A robot's head, about 1 kg, nods 15 degrees each way. The part wanted joins its front shell to the drive on one side and a bearing on the other. 100 a year.

Measured from the nodding axis and the head's middle plane:
- left, a servo horn with its face 62 mm out, 26 mm across, four M3 threads on an 18 mm circle;
- right, a flanged bearing, 19 mm outside and 5 mm wide, whose 21 mm flange bears inward at 65 mm out;
- ahead, four M3 inserts in the shell at 40 mm left and right and 23 mm up and down, their faces 48 mm in front of the axis;
- between them stands a fixed bracket, 60 mm out on both sides and 24 mm forward;
- leads run from the neck to a camera and lamps ahead.

Only the horn gives torque, 4.5 N m at most. The head may be pushed sideways with 50 N.

The part reaches round a fixed bracket, so it is a U lying on its side: a web in front and an arm along each side. It is laser cut from 3 mm 5052-H32 aluminium and bent twice.

The arms' inner faces are 62 mm out, flat on the horn and 2 mm clear of the bracket. Each is 30 mm wide with a round end about the axis. The right one has a seat for the bearing, reamed after bending so that it is round and slightly tight; the flange rests on its outside. The left one has four 3.4 mm holes. At 4.5 N m each screw takes 4500 / (4 × 9) = 125 N.

A sideways push on one arm alone gives 50 × 45 / 45 = 50 MPa at the web, about a quarter of yield.

The web is 60 mm high where the shell's screws sit, and a window of 60 by 34 mm lets the lamps' leads through; the camera's runs over the web's top edge.

CAD program (OpenSCAD, mm):

```openscad
// Cradle. Carries the head; its origin is on the tilt axis.

$fn = 96;
eps = 0.01;

SIDES = [1, -1];
CLEAR_3 = 3.4;  // clearance hole
TIGHT = 0.02;  // the bearing's seat is half this under size

PLATE_T = 3;
HORN_H = 5;
HORN_SCREWS = 18;  // pitch circle
YOKE_X = 57;
CRADLE_Y = -48;
CRADLE_X = YOKE_X + HORN_H;
CRADLE_SCREWS = [80, 46];
TILT_BEARING = [10, 19, 5];

half = CRADLE_X - PLATE_T;
width = 30;
reach = -CRADLE_Y - 2 * PLATE_T;
corner = [half - 12, 30];
corner_r = 4;

// Extrudes an outline in x and z through the web's thickness, and by extra on both sides.
module on_web(extra = 0) {
    translate([0, CRADLE_Y + PLATE_T + extra, 0])
        rotate([90, 0, 0])
            linear_extrude(PLATE_T + 2 * extra)
                children();
}

module web_outline() {
    slope = atan2(corner.y - width / 2, half - 4 - corner.x);
    square([2 * half, width], center = true);
    hull() {
        square([2 * (half - 4), width], center = true);
        for (i = SIDES, j = SIDES)
            translate([i * (corner.x - corner_r * tan(slope / 2)), j * (corner.y - corner_r)])
                circle(corner_r);
    }
}

module web_holes() {
    for (i = SIDES, j = SIDES)
        translate([i * CRADLE_SCREWS.x / 2, j * CRADLE_SCREWS.y / 2])
            circle(d = CLEAR_3);
    offset(r = 8)
        square([60 - 2 * 8, 34 - 2 * 8], center = true);
}

// A U with bends of radius r, open at the top.
module channel(r, top = 0) {
    hull() {
        for (side = SIDES)
            translate([side * half, -reach])
                circle(r);
        translate([-half - r, -reach])
            square([2 * (half + r), reach + top]);
    }
}

// The web's middle, the bends and the arms, as one strip.
module strip() {
    translate([0, 0, -width / 2])
        linear_extrude(width)
            difference() {
                channel(2 * PLATE_T);
                channel(PLATE_T, top = 1);
            }
}

difference() {
    union() {
        on_web() web_outline();
        strip();
        for (x = [CRADLE_X, -CRADLE_X - PLATE_T])
            translate([x, 0, 0])
                rotate([0, 90, 0])
                    cylinder(d = width, h = PLATE_T);
    }

    on_web(eps) web_holes();

    // horn screws
    translate([CRADLE_X - eps, 0, 0])
        rotate([0, 90, 0])
            for (k = [0:3])
                rotate(45 + k * 90)
                    translate([HORN_SCREWS / 2, 0, 0])
                        cylinder(d = CLEAR_3, h = PLATE_T + 2 * eps);

    // tilt bearing
    translate([-CRADLE_X - PLATE_T - eps, 0, 0])
        rotate([0, 90, 0])
            cylinder(d = TILT_BEARING[1] - TIGHT / 2, h = PLATE_T + 2 * eps);
}
```
